This is the fixed half of a bending prosthetic wrist. Datum: middle of the bend axis; x along it, y to the back of the hand, z to the hand.

- Hinge block: 26 mm wide, on 5 mm pins, turns 40° each way, sweeps 13 mm radius.
- The hand's flat underside, at z 11, must stop at 40°.
- Below: a coupling 36 mm across, top face at z −17, M3 threads at x ±3.3, y ±14.8, and a hollow 18 mm across in the middle for the wires. Around it a rim, 53 mm across, at z −18.3.
- Lock bolt: 12 mm wide, z −16.3 to −7.2, slides 6.5 mm along x from the −x side. An M3 stop screw (x −14.5) and a 4.3 mm latch pin (x −19.5) reach it from +y at z −14.8.
- Rack at x 9.85: 4 × 31 mm, moves 5.2 mm each way along y, over a spring 6.2 × 26.4 mm.
- Four wires pass at x 2, y 0.
- Load: 40 N·m about x, locked, with 883 N of pull.
- 300 a year.

The lock decides the strength. At about 12 mm radius, 40 N·m pushes the bolt sideways with 3.3 kN, and the pivot pin pushes back as hard. The ear beside the bolt gives that 5 mm pin 5 mm of plain bore: 3.3 kN / 25 mm² = 132 MPa, easy for 7075-T6.

The base is milled from one piece, so pivot bores, bolt guide and rack guide keep their places. Anodising protects the sliding faces. The ears stand 26.2 mm apart. Their tops slope at 40° and pass just under 11 mm from the axis, so they stop the hand's flat underside across the width of each ear.

Height is short. The guides' floors are only 0.7 mm thick and rest on the coupling's top, except over its 18 mm hollow, where the locked bolt reaches in by only 1.8 mm. A recess 1 mm deep centres the coupling. The +x ear has a blind pin bore, so nothing shows there. Outside, the body is 51 mm across with two flats 44 mm apart, and the ears' edges are rounded 2.5 mm.

The part in CadQuery (millimetres):

```python
"""Wrist base. The origin is at the hand's underside, 11 mm above the bend axis: z here is the brief's z less 11."""

from math import cos, radians, sin, tan
import cadquery as cq

PX = (1, 0, 0)
NY = (0, -1, 0)
PZ = (0, 0, 1)
NZ = (0, 0, -1)
COARSE = {1.6: 0.35, 2: 0.4, 2.5: 0.45, 3: 0.5, 4: 0.7}
TIGHT = 0.02  # how much smaller a hole is than what is pressed into it
SPRING_PIN = 1  # hole for a coiled pin ISO 8750, which is a tenth larger when free
REAMER_ROOM, TAP_ROOM = 0.6, 1.6  # drilled past a reamer, and past a tap in pitches


def drilled(at, way, d, depth):
    return ("drill", at, way, d, depth, 0)


def flat(at, way, d, depth):
    return ("flat", at, way, d, depth, 0)


def reamed(at, way, d, depth):
    return ("ream", at, way, d, depth, 0)


def tapped(at, way, d, depth, pitch=0):
    return ("tap", at, way, d, depth, pitch or COARSE[d])


def polar(r, angle):
    return (r * cos(radians(angle)), r * sin(radians(angle)))


WRIST_RANGE = 40
FINE = 0.5
WRIST_Z, BASE_R, BASE_FLAT, BASE_TOP, BASE_Z, EAR_X = -11, 25.5, 22, -17, -29, 13.1
EAR_R, EAR_STOP, EAR_FOOT, BASE_EDGE = 16, 14, -18, 2.5  # the ears' slopes stop the hand's underside, then curve down to the flats; their edge is round
FLUTE_R, FLUTE_DEEP, FLUTE_ANGLE = 6.5, 1, 55  # a hollow blend on each side of the two flats
SECTOR_R = 13
SECTOR_W = 6
NOTCH_DEEP = 1.5
PINION_FLOOR = -20.5
TROUGH_Z = -22
SECTOR_FLOOR = WRIST_Z - SECTOR_R - 0.2
GUIDE_FLOOR = -27.3
BOLT_W, BOLT_X, BUTTON_TOP, BOLT_STOP, BOLT_TRAVEL = 12, (-31, -7.2), -18.2, -14.3, SECTOR_W + 0.5  # a flat bolt, which cannot roll
BLADE_TOP = WRIST_Z - SECTOR_R + NOTCH_DEEP
STOP_SCREW = (-14.5, 4.9, -25.8)
LATCH = (-19.5, BOLT_W / 2 + 0.1, STOP_SCREW[2])
LATCH_SEAT = 2.9
LATCH_COLLAR = (7.1, 7.9)
LATCH_STEM, LATCH_BUTTON = 2.5, 4.5  # their bores
LATCH_KEEPER = (LATCH[0] + 2, LATCH[1] + LATCH_COLLAR[1] + SPRING_PIN / 2, BASE_Z)
WRIST_MODULE = 0.6
WRIST_TEETH = 25
WRIST_PITCH_R = WRIST_MODULE * WRIST_TEETH / 2
WRIST_PIN = 5
PIN_THREAD = 6
PIN_SEAT = 23.2
WRIST_DOWEL, PIVOT_BORE, PIVOT_END = 16, WRIST_PIN + 0.03, 4.3  # one pin screws into the -x ear; before it, a pull dowel is pressed into a blind hole in the other ear
RACK_X = 9.85
RACK_W = 4.1
RACK_HALF = 15.5
RACK_TRAVEL = WRIST_PITCH_R * radians(WRIST_RANGE)
RACK_CORNER = 1.9  # its ends run into the round ends of its guide
CENTRING_SPRING = dict(wire=1.1, outer=6.2, active_coils=15, free_length=33.2, fitted_length=26.4, ends="closed and ground")  # 0.38 N m from straight, against 0.28 of the level hand's weight
WINDOW_HALF = CENTRING_SPRING["fitted_length"] / 2
PINION_ROOM = WINDOW_HALF + 3.3  # half its length: the spring goes in through it
WIRE_WAY = (2, -6)
WIRE_HOLE = 4.5
COUPLING_D = 36
COUPLING_TOP = BASE_Z + 1
COUPLING_SCREWS, COUPLING_SEAT = [(x, y) for x in (-3.3, 3.3) for y in (14.8, -14.8)], -23
BASE_HOLES = {"top": [drilled((WIRE_WAY[0], 0, TROUGH_Z), NZ, WIRE_HOLE, 7),
                      *[h for x, y in COUPLING_SCREWS for h in (flat((x, y, BASE_TOP), NZ, 5.8, BASE_TOP - COUPLING_SEAT), drilled((x, y, COUPLING_SEAT), NZ, 3.2, 6))]],
              "under": [flat((RACK_X + x, s * (WINDOW_HALF - 1.5), BASE_Z), PZ, 3.2, PINION_FLOOR + 0.1 - BASE_Z) for x in (-2.6, 2.6) for s in (-1, 1)],  # square the spring's seats
              "pins": [flat((-BASE_R, 0, WRIST_Z), PX, 7.4, BASE_R - PIN_SEAT), tapped((-PIN_SEAT, 0, WRIST_Z), PX, PIN_THREAD, 4.2, FINE),
                       reamed((-PIN_SEAT, 0, WRIST_Z), PX, PIVOT_BORE, PIN_SEAT - EAR_X + 0.5), reamed((EAR_X, 0, WRIST_Z), PX, WRIST_PIN - TIGHT, PIVOT_END + WRIST_DOWEL - EAR_X)],
              "keeper": [drilled(LATCH_KEEPER, PZ, SPRING_PIN, 8.2)],
              "latch": [flat((LATCH[0], BASE_FLAT, LATCH[2]), NY, LATCH_BUTTON, BASE_FLAT - LATCH[1] - LATCH_SEAT), reamed((LATCH[0], LATCH[1] + LATCH_SEAT, LATCH[2]), NY, LATCH_STEM, 5),
                        flat((STOP_SCREW[0], BASE_FLAT, STOP_SCREW[2]), NY, 3.4, 8), tapped((STOP_SCREW[0], BASE_FLAT - 8, STOP_SCREW[2]), NY, 3, 9)]}


def box(x0, x1, y0, y1, z0, z1, radius=0, along="|Z"):
    """A box between limits, with its edges along one axis rounded."""
    block = cq.Workplane("XY", origin=(x0, y0, z0)).box(x1 - x0, y1 - y0, z1 - z0, centered=False)
    return block.edges(along).fillet(radius) if radius else block


def drill_depth(kind, depth, pitch):
    """How deep the drill's full diameter goes before the reamer or tap."""
    return depth + (TAP_ROOM * pitch if pitch else REAMER_ROOM * (kind == "ream"))


def bore(kind, at, way, d, depth, pitch):
    r, deep = d / 2, drill_depth(kind, depth, pitch)
    core = (d - pitch) / 2 if pitch else r - 0.05 * (kind == "ream")
    steps = [(r, 0), (r, depth)] + ([(core, depth), (core, deep)] if deep > depth else [])
    point = 0 if kind == "flat" else 0.6 * core
    tool = cq.Workplane("XZ").polyline([(0, 0), *steps, (0, deep + point)]).close().revolve(360, (0, 0, 0), (0, 1, 0))
    return cq.Workplane(obj=tool.val().moved(cq.Location(cq.Plane(origin=at, normal=way))))


def base_plan():
    return (
        cq.Sketch()
        .circle(BASE_R)
        .rect(3 * BASE_R, 2 * BASE_FLAT, mode="i")
        .rarray(*polar(2 * (BASE_R + FLUTE_R - FLUTE_DEEP), FLUTE_ANGLE), 2, 2)
        .circle(FLUTE_R, mode="s")
        .reset()
        .clean()
        .vertices()
        .filter(lambda v: abs(v.Center().y) > 1)
        .fillet(BASE_EDGE + 0.5)
        .reset()
    )


def ears():
    apex = WRIST_Z - WRIST_Z / cos(radians(WRIST_RANGE)) - 0.05
    knee = apex - EAR_STOP * tan(radians(WRIST_RANGE))
    side, foot = 2 * BASE_FLAT - EAR_STOP, 2 * EAR_FOOT - knee
    return (
        cq.Workplane("YZ", origin=(-30, 0, 0))
        .polyline([(-side, foot), (-side, BASE_Z), (side, BASE_Z), (side, foot), (EAR_STOP, knee), (0, apex), (-EAR_STOP, knee)])
        .close()
        .extrude(60)
        .edges("|X").edges(">>Z[-2]").fillet(30)
        .edges("|X").edges(">Z").fillet(EAR_R)
    )


half, end, reach = BOLT_W / 2, BOLT_X[1] + BOLT_TRAVEL + 0.1, RACK_HALF + RACK_TRAVEL + 0.1 - RACK_CORNER
base = (
    cq.Workplane("XY", origin=(0, 0, BASE_Z))
    .placeSketch(base_plan())
    .extrude(-BASE_Z)
    .intersect(ears())
    .edges()
    .filter(lambda edge: edge.BoundingBox().zmin > BASE_Z + 1)
    .fillet(BASE_EDGE)
)
base = (
    base
    .cut(box(-EAR_X, EAR_X, -30, 30, BASE_TOP, 1))
    .cut(box(-EAR_X, EAR_X, -PINION_ROOM, PINION_ROOM, PINION_FLOOR, BASE_TOP, 3.75))
    .cut(box(-EAR_X, 5.2, -9, 9, TROUGH_Z, BASE_TOP, 3.25))
    .cut(box(-EAR_X, 6.5 - EAR_X, -12, 12, SECTOR_FLOOR, BASE_TOP, 3.2))
)

# guide for the bolt, with its corners run out
base = base.cut(box(-EAR_X, end, -half, half, GUIDE_FLOOR, TROUGH_Z))
for s in (-1, 1):
    base = base.cut(cq.Workplane("XY", origin=(end, s * (half - 2), GUIDE_FLOOR)).circle(2).extrude(TROUGH_Z - GUIDE_FLOOR))
base = (
    base
    .cut(box(-BASE_R, -EAR_X, -half, half, GUIDE_FLOOR, BLADE_TOP + 0.2, 1.6, "|X"))
    .cut(box(-BASE_R, BOLT_STOP, -half, half, GUIDE_FLOOR, BUTTON_TOP, 1.6, "|X"))
)

# guide for the rack, and window for its spring
base = (
    base
    .cut(cq.Workplane("XY", origin=(RACK_X, 0, GUIDE_FLOOR)).slot2D(2 * reach + RACK_W, RACK_W, 90).extrude(BASE_TOP - GUIDE_FLOOR))
    .cut(box(RACK_X - 3.25, RACK_X + 3.25, -WINDOW_HALF, WINDOW_HALF, GUIDE_FLOOR, BASE_TOP, 3.2))
)

base = base.cut(cq.Workplane("XY", origin=(0, 0, BASE_Z)).circle(COUPLING_D / 2 + 0.05).extrude(COUPLING_TOP - BASE_Z))
for hole in sum(BASE_HOLES.values(), []):
    base = base.cut(bore(*hole))

result = base
```
